A servo turns a toy car's drive unit through this block. Datum: the middle of the block's underside, z up.
- It belongs to a block system with a 10 mm grid, and covers 2 x 2 cells, 10 mm high. Studs are 7.06 mm square and 7 mm long.
- One stud enters from below at (-5, -5). Another enters the +x side at y = 5, z = 5. Other cells should be usable too.
- The servo's shaft comes down on the centre line to z = 11.4. It is 5 mm thick with flats 3.8 mm apart, and has a pilot for a 2 x 6 mm screw in its end.
- The fixed bush round the shaft ends in a flange, 10 mm across, at z = 15. The car's nose, about 1.5 N, rests on the block there while it turns.
- Torque: 0.16 N m when stalled, both ways, without play.
- 20,000 a year, in pupils' hands.

The block is a standard 2 x 2 body in ABS with a hub on top, injection moulded with four slides for its side windows and stud. All four sockets open downward, so the top is closed and can carry the hub.

The hub is 7.6 mm across and rises to z = 15, where its end bears on the bush's flange. So the nose's weight passes from the case through the bush into the hub, and not through the gears. Four ribs, 1.3 mm thick, brace it on the block's top.

The shaft sits 3.6 mm deep in a seat that is 0.04 mm tight on the flats, which leaves no play. At 0.16 N m the loaded halves of the flats see about 13 MPa on average, which ABS stands.

From below, a drafted hole lets the screw head up to a web 1.2 mm thick under the shaft's end. The screw only holds the block on; the flats take the torque.

The part in CadQuery (millimetres):

```python
"""Driven block."""

import math
import cadquery as cq

CELL = 10
WALL = 1.5
DIVIDER = 1.2
EDGE = 0.5
DRAFT = 0.5
SMALL_ROUND = 0.5  # inside corners at ribs and where a stud's corner passes
SOCKET = 7
SOCKET_DEPTH = CELL - WALL
RIB, RIB_SPREAD = 1.3, 1.5
PRESS = 0.04  # interference of seats
STUD_PRESS = 0.06  # the tools hold studs and sockets to 0.015 each, as block systems do
STUD, STUD_LENGTH, STUD_HOLLOW, STUD_CORNER = SOCKET + STUD_PRESS, 7, 4.4, 0.6
STUD_TIP, STUD_EASE = 2, 5
SCREW_CLEAR = 2.2
SCREW_BOSS = 4.4
SIDES = (-1, 1)
ROW_Z = 2 * CELL
SERVO_Z = 36
SERVO_FLOOR = 1.5
SHAFT = 5
SHAFT_FLATS = 3.8
SHAFT_END = -4.6
BUSH_Z = (-1, SERVO_FLOOR)
DRIVEN_HUB, DRIVEN_RIB = 7.6, 5.2


def lean(depth, angle=DRAFT):
    return abs(depth) * math.tan(math.radians(angle))


def level(x, y, z0, z1):
    return cq.Workplane(cq.Plane((x, y, z0), (1, 0, 0), (0, 0, 1 if z1 > z0 else -1)))


def pad(x0, x1, y0, y1, z0, z1, taper=DRAFT):
    """A rectangle drawn at z0 and extruded to z1; draft narrows it on the way."""
    outline = level((x0 + x1) / 2, (y0 + y1) / 2, z0, z1).rect(x1 - x0, y1 - y0)
    return outline.extrude(abs(z1 - z0), taper=taper)


def post(x, y, d, z0, z1, taper=DRAFT):
    """A circle drawn at z0 and extruded to z1."""
    return level(x, y, z0, z1).circle(d / 2).extrude(abs(z1 - z0), taper=taper)


def stud():
    """A hollow square stud with an eased tip."""
    peg = (
        cq.Workplane(cq.Plane((-CELL, CELL / 2, CELL / 2), (0, -1, 0), (-1, 0, 0)))
        .sketch()
        .rect(STUD, STUD)
        .vertices()
        .fillet(STUD_CORNER)
        .finalize()
        .extrude(STUD_LENGTH - STUD_TIP, taper=DRAFT)
        .faces("<X")
        .wires()
        .toPending()
        .extrude(STUD_TIP, taper=STUD_EASE)
    )
    hollow = (
        cq.Workplane("YZ", origin=(-CELL - STUD_LENGTH, CELL / 2, CELL / 2))
        .rect(STUD_HOLLOW, STUD_HOLLOW)
        .extrude(STUD_LENGTH, taper=DRAFT)
        .edges("not <X")
        .fillet(SMALL_ROUND)
    )
    return peg.cut(hollow)


# A cell's room reaches from the ribbed dividers to the plain outer walls
NEAR, FAR = DIVIDER / 2, CELL - WALL


def socket_room():
    """The room of the south-east socket, from its mouth at z = 0 to its floor. Its corners are round, but for those at the window on the south side, where a stud comes in."""
    room = (
        pad(NEAR, FAR, -FAR, -NEAR, 0, SOCKET_DEPTH)
        .edges()
        .filter(lambda e: e.Center().z > 0.01 and e.Center().y > EDGE - FAR)
        .fillet(SMALL_ROUND)
    )
    # Two ribs on each ribbed side, which press a stud against the opposite one; draft brings them to size at the mouth
    grow = lean(SOCKET_DEPTH)
    root, grip, half = 0.2, (CELL - SOCKET) / 2 + grow, RIB / 2 + grow
    for side in SIDES:
        at = CELL / 2 + side * RIB_SPREAD
        room = room.cut(pad(root, grip, -at - half, -at + half, SOCKET_DEPTH, 0))
        room = room.cut(pad(at - half, at + half, -grip, -root, SOCKET_DEPTH, 0))
    return room


def window_room():
    """The way for a stud through the cell's south wall, with round nubs on the ribbed side."""
    depth = WALL + 0.15
    room = (
        cq.Workplane("XZ", origin=((NEAR + FAR) / 2, -CELL, CELL / 2))
        .rect(FAR - NEAR, SOCKET)
        .extrude(-depth)
    )
    nubs = (
        cq.Workplane("XZ", origin=(0, -CELL, CELL / 2))
        .pushPoints([(0, -RIB_SPREAD), (0, RIB_SPREAD)])
        .rect(CELL - SOCKET, RIB)
        .extrude(-depth)
        .edges("|Y")
        .fillet(EDGE)
    )
    return room.cut(nubs)


def block_body():
    """Two by two cells, open downward, and one stud."""
    body = (
        cq.Workplane("XY")
        .box(2 * CELL, 2 * CELL, CELL, centered=(True, True, False))
        .edges()
        .fillet(EDGE)
        .union(stud())
    )
    socket, window = socket_room(), window_room()
    for angle in (0, 90, 180, 270):
        body = body.cut(socket.rotate((0, 0, 0), (0, 0, 1), angle))
        body = body.cut(window.rotate((0, 0, 0), (0, 0, 1), angle))
    return body


DRIVEN_Z = ROW_Z - SERVO_Z
DRIVEN_SEAT = SHAFT_END - DRIVEN_Z - DIVIDER
DRIVEN_TOP = BUSH_Z[0] - DRIVEN_Z  # the car's nose stands on this hub, by the bush's flange


def double_d(d, flats, z0, z1):
    return post(0, 0, d, z0, z1, taper=0).intersect(
        pad(-d / 2, d / 2, -flats / 2, flats / 2, z0, z1, taper=0)
    )


block = (
    block_body()
    .union(post(0, 0, DRIVEN_HUB, CELL, DRIVEN_TOP))
    .union(pad(-DRIVEN_RIB, DRIVEN_RIB, -RIB / 2, RIB / 2, CELL, DRIVEN_TOP))
    .union(pad(-RIB / 2, RIB / 2, -DRIVEN_RIB, DRIVEN_RIB, CELL, DRIVEN_TOP))
    # Seat for the output shaft's flats, and the central screw
    .cut(double_d(SHAFT - PRESS, SHAFT_FLATS - PRESS, DRIVEN_TOP, SHAFT_END - DRIVEN_Z))
    .cut(post(0, 0, SCREW_BOSS, 0, DRIVEN_SEAT))
    .cut(post(0, 0, SCREW_CLEAR, DRIVEN_SEAT, DRIVEN_TOP, taper=0))
)

result = block
```
